Front of an outdoor electronics box (IP65), and the mount for a sensor arm. Datum: seam centre; x across, y up, depths measured outward.
- Box: outline 182 × 291, arcs R560 top and bottom, corners R12; its rim spans from 3.5 inside that line to 2.5 outside. Seal: 2.5 mm cord.
- Hinge: 5 mm pins on x = −109 at the seam, y = ±85. The box's knuckles, radius 6, fill from 24.5 to 1.5 below those levels; on each lies a thrust ring, 2.95 high, that carries the door.
- Closing screws: M6 × 25 at x = ±99.5, y = 100 and −70, reaching 15 past the seam.
- Arm: flange 102 × 158 centred at y = 25; four M8 at x = ±39, y = 85 and −35, engaging 13.4. Load 71 N·m.
- Cable: M16 gland at (0, 25), standing 25 inside on a 1.5 seal.
- Stay: two M4 through the +x wall, y = 117, depths 21.5 and 31.5.
- Earth: M4 inside at (−66, 112).
- A label fills the face's lower end, below y = −89.
- 150 a year.

The arm's 71 N·m enters through four screws 120 mm apart: about 300 N on each upper one. A thin cover would flex there, so the door is an A356 sand casting with a 3.5 mm wall, and ribs run through the screw bosses to the side walls.

The bosses are 18 mm across and end 23 mm in from the door's face. The M8 holes are blind and end 4 mm short of the inside, so no water can follow a thread. A machined pad, 1 mm proud, gives the flange a flat seat.

The depth is 42 mm; the gland on its boss and seal takes 33 of it. The rim is 7 mm wide and holds a groove 3.3 × 1.9 mm. With the rims touching, the cord is squeezed by 0.6 mm, or 24 %.

The lower half of each hinge lug is cut away for the box's knuckle, and the upper half is bored 5.2 mm to turn on the pin. Screw seats lie 10 mm out, which lets an M6 × 25 reach 15 mm past the seam. A low ridge marks off the label.

The model, in CadQuery:

```python
"""Door. The origin is the seam's centre; z runs inward, toward the box, so the door's face is at z = -42."""

from math import cos, pi, radians, sqrt, tan
import cadquery as cq

WALL = 3.5
DRAFT = 2
ROOT_R = 3
BOX_Z = 218
BOX_W, BOX_H, BOX_CROWN_R, BOX_CORNER_R = 182, 291, 560, 12
DOOR_DEPTH = 42
DOOR_EDGE_R = 3
DOOR_LIP = 3.5
DOOR_LIP_DEPTH = 6
LUG_Y, LUG_LENGTH, LUG_RISE, FAR_LUG_TIP = 85, 49, 25, 108
HINGE_OUT = 109
KNUCKLE_R = 6
KNUCKLE_GAP = 3
KNUCKLE_PLAY = 1.2
KNUCKLE_FLANK = 95
WEDGE_RISE = 26.5
NOTCH_R = 3.2  # the cutter rounds the corners between the knuckles
PIN_D = 5
PIN_PLAY = 0.2
DOOR_SCREW_OUT = 99.5
DOOR_SCREW_UP = 15
DOOR_SCREW_SEAT = 10
DOOR_SCREW_SINK_D = 12
DOOR_SCREWS = [(side * DOOR_SCREW_OUT, level * LUG_Y + DOOR_SCREW_UP) for side in (-1, 1) for level in (1, -1)]
CORD_OUT = -0.25
CORD_GROOVE_W = 3.3
CORD_GROOVE_DEPTH = 1.9
RIDGE_Y = -85
RIDGE_W = 5
RIDGE_HIGH = 1.2
PLATE_BOSS_D = 12
FLANGE_BOSS_D, FLANGE_BOSS_HIGH, GLAND_BOSS_D, GLAND_BOSS_HIGH = 18, 23, 28, 6.5
DOOR_EARTH, EARTH_BOSS_HIGH, RIB_HIGH = (-66, 112), 15, 6
STAY_Y = 117
STAY_BACK = 10
STAY_REACH = 10.5
STAY_HOLES = (11, 21)
GLAND_M = 16
SOCKET_Z = 220
FLANGE_UP = 23
FLANGE_W = 102
FLANGE_H = 158
FLANGE_R = 8
PAD_HIGH = 1
FLANGE_BOLTS = [(y, z) for z in (60, -60) for y in (-39, 39)]
PAD_FACE = -DOOR_DEPTH - PAD_HIGH
PITCH = {2: 0.4, 3: 0.5, 4: 0.7, 5: 0.8, 6: 1, 8: 1.25}
CLEAR = {2: 2.4, 3: 3.4, 4: 4.5, 6: 6.6, 8: 9}
FLANGE_TAP = (8, 15.5, 18)
BOSS_TAP = (4, 9, 11)


def slope(angle):
    return tan(radians(angle))


def tapped(d, thread, drilled):
    """A blind tapped hole, down from z = 0, that ends in the drill's point."""
    core = (d - PITCH[d]) / 2
    corners = [(0, 0), (d / 2, 0), (d / 2, -thread), (core, -thread), (core, -drilled), (0, -drilled - core / slope(59))]
    return cq.Workplane("XZ").polyline(corners).close().revolve()


def boss(d, high):
    """A drafted boss with a filleted root, sunk into the floor at z = 0."""
    foot = d / 2 + high * slope(DRAFT)
    return (
        cq.Workplane("XZ")
        .moveTo(foot + ROOT_R * 0.6, 0)
        .lineTo(foot + ROOT_R * 0.6, -1)
        .lineTo(0, -1)
        .lineTo(0, high)
        .lineTo(d / 2, high)
        .lineTo(foot - ROOT_R * 0.9 * slope(DRAFT), ROOT_R * 0.9)
        .radiusArc((foot + ROOT_R * 0.6, 0), -ROOT_R * 1.3)
        .close()
        .revolve()
    )


def rib(a, b, high):
    """A drafted rib on the floor at z = 0, from a to b."""
    way = cq.Vector(*b) - cq.Vector(*a)
    return (
        cq.Workplane(cq.Plane((*a, 0), cq.Vector(0, 0, 1).cross(way), way))
        .polyline([(-3.5, -1), (3.5, -1), (1.9, 1.2), (1.5, high), (-1.5, high), (-1.9, 1.2)])
        .close()
        .extrude(way.Length)
    )


def barrel(out=0, z=0):
    """The outline of the box at the seam, with its crowned top and bottom, grown by out."""
    # The corners' centres stay put as the outline grows
    x, crown_y = BOX_W / 2 - BOX_CORNER_R, BOX_H / 2 - BOX_CROWN_R
    reach = BOX_CROWN_R - BOX_CORNER_R
    rise = sqrt(reach**2 - x**2)
    y, side = crown_y + rise, BOX_W / 2 + out
    grown = (BOX_CROWN_R + out) / reach
    crown_x, top = x * grown, crown_y + rise * grown
    return (
        cq.Workplane("XY", origin=(0, 0, z))
        .moveTo(side, -y)
        .lineTo(side, y)
        .tangentArcPoint((crown_x, top), relative=False)
        .tangentArcPoint((-crown_x, top), relative=False)
        .tangentArcPoint((-side, y), relative=False)
        .lineTo(-side, -y)
        .tangentArcPoint((-crown_x, -top), relative=False)
        .tangentArcPoint((crown_x, -top), relative=False)
        .tangentArcPoint((side, -y), relative=False)
        .close()
    )


def tub(out, depth, edge_r):
    """The outline, drafted from the seam down to z = -depth."""
    sections = [barrel(out).val(), barrel(out - depth * slope(DRAFT), -depth).val()]
    return cq.Workplane(obj=cq.Solid.makeLoft(sections, True)).faces("<Z").edges().fillet(edge_r)


def lug(profile, y0, y1):
    """A lug of that profile (x, z) from y0 to y1, its ends drafted both ways from the seam."""
    lean = 30 * slope(DRAFT)
    return (
        cq.Workplane("YZ")
        .polyline([(y0, 0), (y0 + lean, -30), (y1 - lean, -30), (y1, 0), (y1 - lean, 30), (y0 + lean, 30)])
        .close()
        .extrude(BOX_W, both=True)
        .intersect(profile.extrude(BOX_H, both=True))
    )


def far_lug():
    """The profile (x, z) of the plain lug opposite a hinge: a wedge."""
    root = BOX_W / 2 - 2
    tip = FAR_LUG_TIP - 8 * slope(DRAFT)
    return cq.Workplane("XZ").polyline([(root, 0), (FAR_LUG_TIP, 0), (tip, -8), (root, -LUG_RISE - 1)]).close()


def hinge_lug():
    """The profile (x, z) of a hinge lug round its knuckle: a wedge."""
    x, r, root = -HINGE_OUT, KNUCKLE_R, 2 - BOX_W / 2
    return (
        cq.Workplane("XZ")
        .moveTo(x - r * cos(pi / 4), -r * cos(pi / 4))
        .threePointArc((x - r, 0), (x, r))
        .lineTo(-KNUCKLE_FLANK, r)
        .lineTo(-KNUCKLE_FLANK, 0)
        .lineTo(root, 0)
        .lineTo(root, -WEDGE_RISE)
        .close()
    )


def lug_spans():
    return [(level * LUG_Y - LUG_LENGTH / 2, level * LUG_Y + LUG_LENGTH / 2) for level in (1, -1)]


def notches(flank):
    """The cut in the lower half of each hinge lug."""
    length, width = LUG_LENGTH / 2 + KNUCKLE_GAP / 2 + 4, 28
    return (
        cq.Workplane("XY", origin=(0, 0, -KNUCKLE_R - KNUCKLE_PLAY))
        .pushPoints([(-flank - width / 2, level * LUG_Y - (length - KNUCKLE_GAP) / 2) for level in (1, -1)])
        .box(width, length, 3 * KNUCKLE_R, centered=(True, True, False))
        .edges("|Z")
        .fillet(NOTCH_R)
    )


STAY_X = BOX_W / 2 - WALL - STAY_BACK * slope(DRAFT) - STAY_REACH / cos(radians(DRAFT))


def stay_screws():
    """The holes for the screws of the stay's foot, square to the drafted wall."""
    return (
        cq.Workplane(cq.Plane((STAY_X, STAY_Y, -STAY_BACK), (0, -1, 0), (1, 0, -slope(DRAFT))))
        .workplane(offset=STAY_REACH + WALL)
        .pushPoints([(0, y) for y in STAY_HOLES])
        .circle(CLEAR[4] / 2)
        .extrude(1.5 * WALL, both=True)
    )


FLANGE_Y = SOCKET_Z + FLANGE_UP - BOX_Z
DOOR_BOLTS = [(x, y + FLANGE_Y) for x, y in FLANGE_BOLTS]


def door_skin():
    door = tub(0, DOOR_DEPTH, DOOR_EDGE_R).union(tub(DOOR_LIP, DOOR_LIP_DEPTH, 2.5))
    for y0, y1 in lug_spans():
        door = door.union(lug(hinge_lug(), y0, y1)).union(lug(far_lug(), y0, y1))
    # Pad for the arm, and the ridge over the name plate
    pad = (
        cq.Workplane("XY", origin=(0, FLANGE_Y, -DOOR_DEPTH))
        .placeSketch(cq.Sketch().rect(FLANGE_W, FLANGE_H).vertices().fillet(FLANGE_R))
        .extrude(-PAD_HIGH, taper=5)
    )
    ridge = (
        cq.Workplane("XY", origin=(0, RIDGE_Y, 1 - DOOR_DEPTH))
        .rect(BOX_W - 6, RIDGE_W + 1)
        .extrude(-1 - RIDGE_HIGH, taper=25)
    )
    return door.union(pad).union(ridge)


def door_room():
    """The hollow, round the ribbed bosses that carry the arm."""
    reach_x, reach_y = BOX_W / 2 - WALL, BOX_H / 2 - WALL - 2
    floor = WALL - DOOR_DEPTH
    room = tub(-WALL, DOOR_DEPTH - WALL, ROOT_R)
    for x, y in DOOR_BOLTS:
        room = room.cut(boss(FLANGE_BOSS_D, FLANGE_BOSS_HIGH - WALL).translate((x, y, floor)))
    room = room.cut(boss(GLAND_BOSS_D, GLAND_BOSS_HIGH - WALL).translate((0, FLANGE_Y, floor)))
    room = room.cut(boss(PLATE_BOSS_D, EARTH_BOSS_HIGH - WALL).translate((*DOOR_EARTH, floor)))
    for x, y in DOOR_BOLTS[::3]:
        room = room.cut(rib((-reach_x, y), (reach_x, y), RIB_HIGH + 2).translate((0, 0, floor)))
        room = room.cut(rib((x, -reach_y), (x, reach_y), RIB_HIGH + 2).translate((0, 0, floor)))
    return room


door = door_skin().cut(door_room())

# The lower half of each hinge lug is cut back for the box's knuckle
door = door.cut(notches(BOX_W / 2 + DOOR_LIP))
door = door.cut(
    cq.Workplane("XZ", origin=(-HINGE_OUT, 0, 0)).circle((PIN_D + PIN_PLAY) / 2).extrude(BOX_H / 2, both=True)
)
door = door.cut(stay_screws())

screw_seats = cq.Workplane("XY", origin=(0, 0, -DOOR_SCREW_SEAT)).pushPoints(DOOR_SCREWS)
door = door.cut(screw_seats.circle(CLEAR[6] / 2).extrude(LUG_RISE, both=True))
door = door.cut(screw_seats.circle(DOOR_SCREW_SINK_D / 2).extrude(-LUG_RISE))

door = door.cut(
    barrel(CORD_OUT + CORD_GROOVE_W / 2)
    .extrude(-CORD_GROOVE_DEPTH)
    .cut(barrel(CORD_OUT - CORD_GROOVE_W / 2).extrude(-CORD_GROOVE_DEPTH))
)

for x, y in DOOR_BOLTS:
    door = door.cut(tapped(*FLANGE_TAP).rotate((0, 0, 0), (1, 0, 0), 180).translate((x, y, PAD_FACE)))
door = door.cut(
    cq.Workplane("XY", origin=(0, FLANGE_Y, PAD_FACE)).circle(GLAND_M / 2).extrude(1.5 * GLAND_BOSS_HIGH, both=True)
)
door = door.cut(tapped(*BOSS_TAP).translate((*DOOR_EARTH, EARTH_BOSS_HIGH - DOOR_DEPTH)))

result = door
```
